A drone's battery slides in at the tail, toward −y, and must click home and come out with one finger. Design the sliding latch; 50,000 a year, outdoors. Datum: ground z = 0, centre x = 0, y aft.

The latch moves in z within the battery's end cap. It runs in a window 14.9 mm wide, whose lower edge is at z = 35.4 and which runs out through the cap's top. A flat plate lies behind it, leaning from y = 64.6 at that edge to 64.5 at z = 46.5. Inside the cap, guides stand at x = ±9.1, and the cap's top wall, underside z = 46.65, can stop it upward beside the window. The cap's outer face is at about y = 72, and its wall is 0.95 mm thick.

A spring 3.2 mm across stands on a shelf at (0, y 66.6, z 35). It gives 4.2 N when 6.8 mm long, and 6.7 N when 1.7 mm shorter.

The latch holds on the aircraft's rear wall, inner face y = 70.5, lower edge z = 47.7. The battery weighs 80 g; a knock of seven times its weight pulls with 5.5 N.

This part slides and snaps for life against other plastics, so it is acetal, which runs dry with little friction, in a UV-stabilised grade, since plain acetal chalks and cracks in sunlight. It is injection moulded, with pockets from behind that keep most walls between 1.1 and 1.6 mm. A spring pocket that ended at y = 68.6 would leave 3.2 mm in front of the spring, and wings that ran back to the plate would make the sides 2.7 mm thick; there acetal sinks and holds voids. So two slots carry the spring's pocket on to y = 70.4, which leaves 1.4 mm, and the 1 mm rib between them keeps the spring in its place. The wings start at y = 69.3 and are about 1.2 mm thick. The tool's halves meet at that plane, and from it the latch narrows by 0.6° both toward the plate and toward its outer face, so its sides don't catch behind the wings.

The hook is 8 mm wide and rises to z = 48.8, so it overlaps the aircraft's wall by 1.1 mm. The 5.5 N pull presses on 8 × 1.1 mm, or 0.6 MPa. Its face stands at y = 70, 0.5 mm short of the wall, so it is sure to snap up. Pressed down by 1.7 mm, it passes 0.6 mm under the edge. The leading side is a ramp of about 18°, so the latch ducks by itself as the battery goes in.

Wings to x = ±8.9 run between the guides and stop under the cap's top wall. The spring sits in a pocket with its seat at z = 41.8, which gives the 6.8 mm length.

For the finger there is a pocket 12.8 mm wide over a ridge, whose 0.2 mm lip catches a nail.

The model, in FreeCAD:

```python
"""Battery latch."""

import FreeCAD as App
import Part
from FreeCAD import Vector
from math import atan2, cos, radians, tan

THIN = 0.95
DRAFT = tan(radians(1))
RIB_DRAFT = tan(radians(0.6))
PLAN_Z = 50
NOSE_PLAN = [(0, -72.2, 100), (20.3, -68.8, 4), (23.3, -62, 3), (32, -57, 3), (34.3, -12, 3)]
FLANK_X, WAIST_Y = 23, -0.5
PLAN = NOSE_PLAN + [(FLANK_X, WAIST_Y, 1.5), (FLANK_X, 69.6, 7), (0, 72.6, 100)]
TAIL_LIP_Z = 47.7
APRON_Y = 64.7
LATCH_X = 7.3
LATCH_LOW = 37.1
LATCH_SEAT = 41.8
LATCH_SPRING_Y = 66.6
LATCH_WING_Y = 69.3  # the wings' back, where the tool's halves meet
LATCH_POCKET_ZS, LATCH_RIDGE_Y, LATCH_RIDGE_H, LATCH_LIP_H = (43.4, 46.3), 72.8, 1.5, 0.2
HOOK_Y = 70  # 0.5 short of the aircraft's rear wall when the battery is home
LATCH_OUTER = 3.2


def outline(points, grow=0.0, z=0.0):
    """A closed wire at height z through (x, y, corner radius), set outward by grow."""
    corners = [Vector(p[0], p[1], z) for p in points]
    area = sum(a.x * b.y - a.y * b.x for a, b in zip(corners, corners[1:] + corners[:1]))
    turn = 1 if area > 0 else -1
    ends = []
    for k, point in enumerate(corners):
        before = (point - corners[k - 1]).normalize()
        after = (corners[(k + 1) % len(corners)] - point).normalize()
        bend = atan2(before.cross(after).z, before.dot(after))
        out = Vector(before.y + after.y, -before.x - after.x, 0).normalize() * turn
        corner = point + out * (grow / cos(bend / 2))
        if points[k][2]:
            convex = 1 if bend * turn > 0 else -1
            radius = max(points[k][2] + convex * grow, 0.1)
            run = radius * tan(abs(bend) / 2)
            middle = corner - out * (convex * radius * (1 / cos(bend / 2) - 1))
            ends.append((corner - before * run, middle, corner + after * run))
        elif abs(bend) > 1e-9:
            ends.append((corner,))
    edges = []
    for this, following in zip(ends, ends[1:] + ends[:1]):
        if len(this) == 3:
            edges.append(Part.Arc(*this).toShape())
        if (following[0] - this[-1]).Length > 1e-6:
            edges.append(Part.LineSegment(this[-1], following[0]).toShape())
    return Part.Wire(edges)


def both(half):
    """The whole outline of which half is the side x >= 0."""
    return list(half) + [(-x, y, r) for x, y, r in reversed(half) if x]


def rect(x0, x1, y0, y1, r=0):
    return [(x0, y0, r), (x1, y0, r), (x1, y1, r), (x0, y1, r)]


def tapered(points, z0, z1, draft=DRAFT, grow=0.0):
    """A sketch extruded from z0, narrowing toward z1."""
    return Part.makeLoft([outline(points, grow, z0), outline(points, grow - draft * abs(z1 - z0), z1)], True, True)


def tapered_y(points, y0, y1, draft=DRAFT):
    """A sketch in (x, z) extruded from y0, narrowing toward y1."""
    return tapered(points, -y0, -y1, draft).rotated(Vector(0, 0, 0), Vector(1, 0, 0), 90)


def across(points, x0, x1):
    """A sketch in (y, z) extruded along x."""
    solid = Part.Face(outline(points)).extrude(Vector(0, 0, x1 - x0))
    solid.Placement = App.Placement(Vector(x0, 0, 0), App.Rotation(Vector(1, 1, 1), 120))
    return solid


def pair(points):
    """A sketch of one side, with its mirror image."""
    return [points, [(-x, y, r) for x, y, r in reversed(points)]]


def walls(inset=0.0, z0=0, z1=60):
    """The body's plan, drafted outward toward the floor."""
    return tapered(both(PLAN), z0, z1, grow=DRAFT * (PLAN_Z - z0) - inset)


LATCH_BACK = APRON_Y + 0.02


def latch_pockets():
    spring_room = tapered_y(rect(-LATCH_OUTER / 2 - 0.2, LATCH_OUTER / 2 + 0.2, LATCH_LOW - 2, LATCH_SEAT), LATCH_BACK, LATCH_SPRING_Y + 2, RIB_DRAFT)
    under_hook = tapered_y(rect(1.1 - LATCH_X, LATCH_X - 1.1, *LATCH_POCKET_ZS, 0.5), LATCH_BACK, 66.4)
    # two slots thin the wall in front of the spring; the rib between them holds the spring in place
    slot = rect(0.5, LATCH_OUTER / 2 + 0.1, LATCH_LOW - 1, LATCH_SEAT - 0.1)
    slots = [tapered_y(points, LATCH_SPRING_Y, 70.4, RIB_DRAFT) for points in pair(slot)]
    side = rect(2.9, LATCH_X - 1.1, LATCH_LOW + 1.1, LATCH_SEAT + 0.4, 0.5)
    sides = [tapered_y(points, LATCH_BACK, 70.4) for points in pair(side)]
    return [spring_room, under_hook, *slots, *sides]


def latch_hook():
    top = TAIL_LIP_Z - 0.3
    return across([(LATCH_BACK, top - 0.3, 0), (HOOK_Y, top - 0.3, 0), (HOOK_Y, top + 1.4, 0), (HOOK_Y - 1.2, top + 1.4, 0), (LATCH_BACK, top + 0.1, 0)], -4, 4)


def make_latch():
    top, half, (floor, ceiling) = TAIL_LIP_Z - 0.3, LATCH_X - 0.9, LATCH_POCKET_ZS
    back, front = [tapered_y(rect(-LATCH_X, LATCH_X, LATCH_LOW, top, 1), LATCH_WING_Y, y, RIB_DRAFT) for y in (LATCH_BACK, 74)]
    latch = back.fuse(front).removeSplitter().common(walls(0.1))
    # wings and hook
    wings = tapered_y(rect(-LATCH_X - 1.6, LATCH_X + 1.6, 39, top - 0.9), LATCH_WING_Y, 72, RIB_DRAFT).common(walls(THIN + 0.1))
    latch = latch.fuse(wings).removeSplitter()
    latch = latch.fuse(latch_hook()).removeSplitter()
    for pocket in latch_pockets():
        latch = latch.cut(pocket)
    # the finger pocket, and the ridge under it, whose lip catches a nail
    latch = latch.cut(tapered_y(rect(-half, half, floor, ceiling, 0.6), 73, 67.5, RIB_DRAFT))
    lip = [(LATCH_RIDGE_Y - 2, floor, 0), (LATCH_RIDGE_Y - 1.1, floor, 0), (LATCH_RIDGE_Y - 0.8, floor + LATCH_LIP_H, 0.3), (LATCH_RIDGE_Y, floor + LATCH_LIP_H, 0.4)]
    ridge = across(lip + [(LATCH_RIDGE_Y, floor - 0.8, 0.4), (LATCH_RIDGE_Y - 2, floor - LATCH_RIDGE_H - 0.5, 0)], 0.4 - half, half - 0.4)
    return latch.fuse(ridge).removeSplitter()


result = make_latch()
Part.show(result)
```
